This frame hangs from the wrist of a desktop arm and carries a two-fingered gripper and its servo; 300 a year, indoors. From the wrist axis in the arm's middle plane, the forearm's end is 9.4 mm wide and 4.6 mm in radius on an M3 screw, and the forearm runs back from there at anything from 65° above level to 12° below; a levelling rod is screwed on 18.5 mm away at 55° above forward, its right face 1.3 mm right of the middle, and the servo hangs shaft down 29.7 mm ahead, ears resting 17 mm below the axis, with a 22.8 × 12.2 mm case centred 5.3 mm behind the shaft and ear holes 27.8 mm apart. The fingers turn on M3 screws 11.8 mm ahead and 9 mm to each side, their top faces 21.6 mm below the axis; a blocked arm puts 6 N upwards on one tip, 61 mm ahead, and 40 N in the rod.

The piece needs a fork for the forearm, a flat deck for servo and fingers, and an arm up to the levelling rod. I make it one solid PLA print, deck down, which gives the fingers a flat face to run under.

The deck is 24 mm wide and 4.4 mm thick, so the fingers have 0.2 mm of play below it. Its weakest place is the rear end of the servo window, where the finger screw holes leave about 3.3 mm of each side strip. There 6 N × 48 mm on one strip's 10.5 mm³ gives up to 27 MPa, against roughly 50 for PLA.

The fork's cheeks are 7 mm thick and leave the forearm 0.3 mm each side. The right one rises to the rod's screw and carries a boss that reaches inwards to 0.3 mm from the rod. Seats for the servo's rear ear and the finger screws cut into the neck between fork and deck, so an 18 mm wide gusset backs it from below at 45°, which prints without support. The fork's heel stands out 3 mm beyond the gusset on each side, and the boss 3.4 mm from its cheek, both over air: these places do need support.

CAD program (FreeCAD, mm):

```python
"""Claw support."""

import math

import FreeCAD as App
import Part
from FreeCAD import Vector

LINK = 80  # main arm, forearm and rods, between their screws
LEVER, LEVER_ANGLE = 18.5, 55  # from the wrist to the levelling rod's screw, above forward
ARM_Y = -2  # the arm's middle plane, measured like ROCKER_EYE_IN and UPPER_ROD_Y from the turntable's axis; the part itself is drawn about y = 0
PLAY = 0.3  # between printed faces that move on each other
SEAT_HOLE = 3  # in the link that carries the screw, 0.1 over its rolled thread
HEAD_SEAT_D = 6.2  # for an M3 pan head
EAR_PILOT = 1.6  # for 2 mm tapping screws
LEAD_IN = 0.3
SERVO_L, SERVO_W = 22.8, 12.2
SERVO_MID = -5.3  # middle of the case, from the output
EAR_SPAN = 32.3
EAR_PITCH = 27.8
WINDOW_L, WINDOW_W = SERVO_L + 0.5, SERVO_W + 0.5  # standard cut-out for the 9 g servo
FOREARM_W = 9.4
FORK = FOREARM_W / 2 + PLAY
ROCKER_EYE_IN = -3.6
UPPER_ROD_Y = ROCKER_EYE_IN + PLAY
DECK_W, DECK_TOP, DECK_T = 24, -17, 4.4
DECK_BOTTOM = DECK_TOP - DECK_T
DECK_REAR, DECK_NOSE, NOSE_CHAMFER, NOSE_NOTCH = 9.5, 45.5, 7, 5
FORK_REAR, FORK_FRONT, FORK_HEEL, FORK_FLOOR, FORK_CHAMFER, FORK_BLEND = -5, 5.5, -13.5, -7.5, 2.5, 6
GUSSET_W = 18  # under the neck, behind the seats for the servo's ear and the finger screws
BOSS_R = 5
PINION_X = 29.7
MODULE = 2
PINION_TEETH, GEAR_TEETH, FINGER_TEETH = 9, 11, 9
FINGER_Y = MODULE * FINGER_TEETH / 2
GEAR_CENTRES = MODULE * (PINION_TEETH + GEAR_TEETH) / 2
FINGER_X = PINION_X - math.sqrt(GEAR_CENTRES**2 - FINGER_Y**2)
ALONG_Y = Vector(0, 1, 0)


def polar(radius, angle):
    return radius * math.cos(math.radians(angle)), radius * math.sin(math.radians(angle))


def flank(y, *places):
    """The points of a side outline (x, z), at y."""
    return [Vector(x, y, z) for x, z in places]


def rims(part):
    """The outer edges of the part's two end faces along y."""
    return [edge for edge in part.Edges if abs(abs(edge.CenterOfMass.y) - half) < 0.001]


def mouths(part, diameter):
    """The edges of a part's round holes of this size, for their lead-in."""
    return [edge for edge in part.Edges
            if isinstance(edge.Curve, Part.Circle) and edge.isClosed() and abs(2 * edge.Curve.Radius - diameter) < 0.001]


def window_rim(part, level):
    """The edges of the servo's window at a level along z, for their lead-in."""
    return [edge for edge in part.Edges
            if isinstance(edge.Curve, (Part.Line, Part.LineSegment)) and abs(edge.CenterOfMass.z - level) < 0.01
            and any(abs(edge.Length - side) < 0.0001 for side in (WINDOW_L, WINDOW_W))]


LEVER_AT = polar(LEVER, LEVER_ANGLE)
EAR_HOLES = [(SERVO_MID + side * EAR_PITCH / 2, 0) for side in (-1, 1)]

half, servo_x = DECK_W / 2, PINION_X + SERVO_MID
boss_end = UPPER_ROD_Y - ARM_Y - PLAY

points = flank(-half, (FORK_REAR, 0), (FORK_REAR, FORK_HEEL + FORK_CHAMFER), (FORK_REAR + FORK_CHAMFER, FORK_HEEL), (FORK_FRONT - 1, FORK_HEEL),
               (DECK_REAR, DECK_BOTTOM), (DECK_NOSE, DECK_BOTTOM), (DECK_NOSE, DECK_TOP), (DECK_REAR + 1, DECK_TOP),
               (FORK_FRONT, FORK_HEEL + 3), (-FORK_REAR, 0))
top = Part.Arc(points[-1], Vector(0, -half, -FORK_REAR), points[0]).toShape()
support = Part.Face(Part.Wire(Part.makePolygon(points).Edges + [top])).extrude(ALONG_Y * DECK_W)
for x, z, r in ((DECK_REAR + 1, DECK_TOP, 2), (FORK_FRONT, FORK_HEEL + 3, FORK_BLEND)):
    corner = [edge for edge in support.Edges if edge.CenterOfMass.distanceToPoint(Vector(x, 0, z)) < 0.01]
    support = support.makeFillet(r, corner)

# the right cheek rises to the boss
wrist = flank(-half, *[polar(BOSS_R, LEVER_ANGLE + turn) for turn in (90, 180, 270)])
lever = Vector(LEVER_AT[0], 0, LEVER_AT[1])
tip = [lever + point for point in flank(-half, *[polar(BOSS_R, LEVER_ANGLE + turn) for turn in (-90, 0, 90)])]
cheek = Part.Face(Part.Wire([
    Part.Arc(*wrist).toShape(),
    Part.makeLine(wrist[2], tip[0]),
    Part.Arc(*tip).toShape(),
    Part.makeLine(tip[2], wrist[0]),
])).extrude(ALONG_Y * (half - FORK))
support = support.fuse(cheek).removeSplitter()
boss = Part.makeCylinder(BOSS_R, half + boss_end, lever + ALONG_Y * boss_end, -ALONG_Y)
support = support.fuse(boss).removeSplitter()

# nose with its notch
outline = [(DECK_NOSE - NOSE_CHAMFER, half), (DECK_NOSE, half - NOSE_CHAMFER), (DECK_NOSE - NOSE_NOTCH, 0), (DECK_NOSE, NOSE_CHAMFER - half),
           (DECK_NOSE - NOSE_CHAMFER, -half), (DECK_NOSE + 1, -half), (DECK_NOSE + 1, half)]
points = [Vector(x, y, DECK_BOTTOM) for x, y in outline]
notch = Part.Face(Part.makePolygon(points + points[:1])).extrude(Vector(0, 0, DECK_T))
support = support.cut(notch).removeSplitter()
rim = rims(support)
nose = [edge for edge in support.Edges
        if edge.CenterOfMass.x > DECK_NOSE - NOSE_CHAMFER + 0.01 and edge.BoundBox.ZLength < 0.01]
support = support.makeChamfer(LEAD_IN, rim + nose)

# gusset, at 45 degrees from the fork's heel to the deck's underside
heel = FORK_REAR + FORK_CHAMFER
points = flank(-GUSSET_W / 2, (heel, FORK_HEEL), (heel + FORK_HEEL - DECK_BOTTOM, DECK_BOTTOM), (DECK_REAR, DECK_BOTTOM), (FORK_FRONT - 1, FORK_HEEL))
# its upper front corner runs on to the fork's front
points[-1] = Vector(FORK_FRONT, -GUSSET_W / 2, FORK_HEEL)
gusset = Part.Face(Part.makePolygon(points + points[:1])).extrude(ALONG_Y * GUSSET_W)
support = support.fuse(gusset).removeSplitter()

fork = Part.makeBox(LINK, 2 * FORK, -FORK_FLOOR - FORK_REAR + 1, Vector(-LINK / 2, -FORK, FORK_FLOOR))
support = support.cut(fork).removeSplitter()

# flat seats for the servo's ears and the finger screws
seat_l, seat_h = EAR_SPAN + 2 * PLAY, FORK_FLOOR - DECK_TOP
seat = Part.makeBox(seat_l, WINDOW_W, seat_h, Vector(servo_x - seat_l / 2, -WINDOW_W / 2, DECK_TOP))
seat = seat.makeFillet(1, [edge for edge in seat.Edges if edge.BoundBox.ZLength > seat_h / 2])
seats = [seat] + [Part.makeCylinder(HEAD_SEAT_D / 2, seat_h, Vector(FINGER_X, y, DECK_TOP)) for y in (-FINGER_Y, FINGER_Y)]
support = support.cut(seats).removeSplitter()

holes = [Part.makeBox(WINDOW_L, WINDOW_W, DECK_T, Vector(servo_x - WINDOW_L / 2, -WINDOW_W / 2, DECK_BOTTOM))]
holes += [Part.makeCylinder(SEAT_HOLE / 2, DECK_T, Vector(FINGER_X, y, DECK_BOTTOM)) for y in (-FINGER_Y, FINGER_Y)]
holes += [Part.makeCylinder(EAR_PILOT / 2, DECK_T, Vector(PINION_X + x, y, DECK_BOTTOM)) for x, y in EAR_HOLES]
support = support.cut(holes).removeSplitter()

cross_holes = [Part.makeCylinder(SEAT_HOLE / 2, DECK_W, place, ALONG_Y) for place in flank(-half, (0, 0), LEVER_AT)]
support = support.cut(cross_holes).removeSplitter()
support = support.makeChamfer(LEAD_IN, mouths(support, SEAT_HOLE) + window_rim(support, DECK_TOP))

result = support
Part.show(result)
```
